The last side skin of a robot's cabinet is screwed on from outside, when nobody can reach behind it. At each screw something must carry the clamping force across the gap, or the skin would dent.

- Gap between the ABS skin's inner face and the frame's seat: 14.15 mm, with both faces square to the screw.
- The seat is a flat tab 30 mm wide with an M4 nut pressed in from behind.
- The M4 screw has a washer 12 mm wide under its head. It must be free to move 1.5 mm to every side, since formed skins vary.
- The part stays on the skin when that is taken off for service.
- Indoors, hand-tight screws.
- Four per robot, 200 a year.

A plain tube does it. Made of ABS like the skin, it can be bonded to it with solvent and comes off with it. ABS rod is faced, drilled and parted off, the cheapest way to make 200 short tubes.

The length is 14 mm, which leaves 0.15 mm for the bond. The bore is 4 + 2 x 1.5 = 7 mm, so the screw can find its nut anywhere within the tolerance. There is no thread, because the nut sits in the frame.

The outside is 18 mm. That is wider than the 12 mm washer, so the clamping force runs straight through the skin into the tube, and it still fits on the 30 mm tab. The end face is 216 mm²: a clamping force of 500 N presses it with only 2.3 MPa, and the bond has ample area.

CAD program (CadQuery, mm):

```python
"""Hollow boss."""

import cadquery as cq

BOSS_D, BOSS_L, FLOAT_HOLE = 18, 14, 7  # an M4 cover screw floats 1.5 each way under its captive washer

outer = BOSS_D
inner = FLOAT_HOLE
length = BOSS_L

tube = cq.Workplane("XY").circle(outer / 2).circle(inner / 2).extrude(length)

result = tube
```
